Three rack drives in each laser cutter need an adapter between reducer and machine table, 300 a year. It must let the fitter set the gear mesh. Datum: the reducer's axis; y points away from the rack.

The table below is flat, with a 90 mm hole round the axis and M8 threads at x ±77, y ±45. A jack screw, its axis 7.5 mm above the table, pushes the adapter's outer edge towards the rack; that edge belongs at y = 75. The reducer stands on top, 15 mm above the table. It has an 80 mm pilot, four M8 threads 18 deep on a 100 mm circle and a round body of 115 mm. From 64 mm up it becomes 130 mm square.

The pinion hangs below, its middle 48 mm under the table's top face, and pushes with up to 3200 N along x. Its teeth are helical, at 19.5°, so it also pushes with up to 1240 N away from the rack and 1140 N up or down, as the drive turns. The mesh needs about 3 mm of adjustment either way.

The plate must hold the reducer square and slide on the table. I mill it from 6061, 180 x 150 x 15 mm, and anodise it. The 80 mm bore locates the reducer's pilot, with a small chamfer to lead it in.

The reducer is screwed on from below. Its screws lie partly beyond the table's 90 mm hole, so the heads must not stand proud. Counterbores 9 mm deep sink them by 1 mm and leave 6 mm of plate to clamp.

Four slots, 9 mm wide and 15 long, run along y and give 3 mm each way. At x = ±77 their screw heads stand 5.5 mm outside the reducer's square part, so a straight key reaches them. That sets the 180 mm length.

The pinion tips the plate with 3200 N x 48 mm = 154 N m. Its upward thrust, 90 mm from the edge that the plate tips on, adds 1140 N x 90 mm = 103 N m. The far pair of screws, 167 mm from that edge, takes 1.5 kN, which is little for M8.

CAD program (CadQuery, mm):

```python
"""Motor plate."""

import math
import cadquery as cq

CLEAR = {3: 3.2, 4: 4.5, 5: 5.5, 6: 6.6, 8: 9, 10: 11, 12: 13, 20: 21}
COUNTERBORE = {4: (8.5, 7), 5: (9, 7), 6: (11, 7), 8: (14, 9)}
LEAD_IN = 0.3
REDUCER_PILOT = 80
REDUCER_CIRCLE = 100
MOTOR_PLATE = (180, 150, 15)
MOTOR_PLATE_SCREWS = [(x, y) for x in (-77, 77) for y in (-45, 45)]

length, width, thickness = MOTOR_PLATE
reducer_pitch = REDUCER_CIRCLE / math.sqrt(2)

plate = (
    cq.Workplane("XY")
    .box(length, width, thickness, centered=(True, True, False))
    .edges("|Z")
    .fillet(6)
    .faces(">Z")
    .workplane(origin=(0, 0, 0))
    .hole(REDUCER_PILOT)
    .faces(">Z")
    .edges("%CIRCLE")
    .edges(cq.selectors.RadiusNthSelector(-1))
    .chamfer(LEAD_IN)
)

plate = (
    plate.faces(">Z")
    .workplane(origin=(0, 0, 0))
    .pushPoints(MOTOR_PLATE_SCREWS)  # slots set the mesh
    .slot2D(15, CLEAR[8], 90)
    .cutThruAll()
)

plate = (
    plate.faces("<Z")
    .workplane(origin=(0, 0, 0))
    .rarray(reducer_pitch, reducer_pitch, 2, 2)
    .cboreHole(CLEAR[8], *COUNTERBORE[8])
)

result = plate
```
